Three insulators bring 10 kV through a transformer's earthed cover, each round a 12 mm stem, and must stand a 75 kV impulse in the rain. Measured from the seat on its gasket, 14.5 above the cover's underside, the insulator passes through a 74 hole and is held down by claws that reach in to 40 from the axis; their earthed M10 studs stand at a radius of 61.5 and end 40.5 up, and the live 62 mm cap, on a 2 mm cushion over a 24 mm rubber seal, needs 120 of air to them. Below, in oil, a stem collar with flats 21 apart must be kept from turning and oil must get into the bore; the stem takes 500 N sideways at 191 up, and 600 are needed a year.

Porcelain bears rain, sun and hot oil. The body is turned, slotted while still green, then glazed and fired.

It rises 162 above its seat. The cap's edge is then 123.5 above the stud tips and 25.5 inside them, 126 in a straight line; 10 less height would give only 116. Three drooping sheds, 130 across, each add nearly 50 of surface, and their lower faces shed the drips.

The claws hold a flange of 104 x 18. Above it the core is 72 thick: 500 N at a lever of 173 gives 2.4 MPa.

The tail reaches 94 down, so the live collar hangs about 72 below the cover. A slot across its end, 22 wide and 9 deep, holds the collar's flats. A second slot, square to it and 4 deeper, lets oil past the collar into the 16 bore. At the top, a recess of 30 x 6 houses the seal.

The part in build123d (millimetres):

```python
"""HV porcelain. z = 0 is the seat of the flange. A slot in the tail keys the stem's collar, and a deeper one lets oil into the bore."""

from build123d import *

LV_SEAL_SEAT = 6
HV_BORE = 16
HV_TAIL_D = 70
HV_TAIL_L = 85
HV_TAIL_TIP_D = 54
HV_SPIGOT = 25
HV_FLANGE_D = 104
HV_FLANGE_T = 18
HV_SEAL_ROOM = 30
HV_NECK_D, HV_H, SHED_D, SHED_ZS = 72, 162, 130, (60, 95, 130)
SHED = ((HV_NECK_D / 2, 2, 4), (SHED_D / 2, -3, 2), (SHED_D / 2, 5, 3), (HV_NECK_D / 2, 17, 6))  # corners of one drooping shed: radius, height, fillet
HV_KEY_W = 22
HV_KEY_DEPTH = 9
HV_OILWAY_W = 6
HV_OILWAY_DEPTH = 4
ON = (Align.CENTER, Align.CENTER, Align.MIN)


def turned(*profile):
    """A body of revolution about z from corners (r, z) or (r, z, fillet)."""
    with BuildPart() as part:
        with BuildSketch(Plane.XZ) as section:
            Polygon(*[p[:2] for p in profile], align=None)
            for r, z, radius in (p for p in profile if len(p) == 3):
                fillet(section.vertices().sort_by_distance((r, z, 0))[0], radius)
        revolve(axis=Axis.Z)
    return part.part


def hv_porcelain_blank():
    core, bore, seat, tip = HV_NECK_D / 2, HV_BORE / 2, HV_SEAL_ROOM / 2, -HV_TAIL_L - HV_KEY_DEPTH
    sheds = [(r, z + rise, radius) for z in SHED_ZS for r, rise, radius in SHED]
    return turned((bore, tip), (HV_TAIL_TIP_D / 2, tip, 5), (HV_TAIL_D / 2, -HV_SPIGOT), (HV_TAIL_D / 2, 0), (HV_FLANGE_D / 2, 0),
                  (HV_FLANGE_D / 2, HV_FLANGE_T, 2), (core, HV_FLANGE_T, 2), *sheds, (core, HV_H, 6), (seat, HV_H), (seat, HV_H - LV_SEAL_SEAT), (bore, HV_H - LV_SEAL_SEAT))


with BuildPart() as part:
    add(hv_porcelain_blank())
    with Locations((0, 0, -HV_TAIL_L - HV_KEY_DEPTH)):
        Box(HV_TAIL_D, HV_KEY_W, HV_KEY_DEPTH, align=ON, mode=Mode.SUBTRACT)
        Box(HV_OILWAY_W, HV_TAIL_D, HV_KEY_DEPTH + HV_OILWAY_DEPTH, align=ON, mode=Mode.SUBTRACT)

result = part.part
```
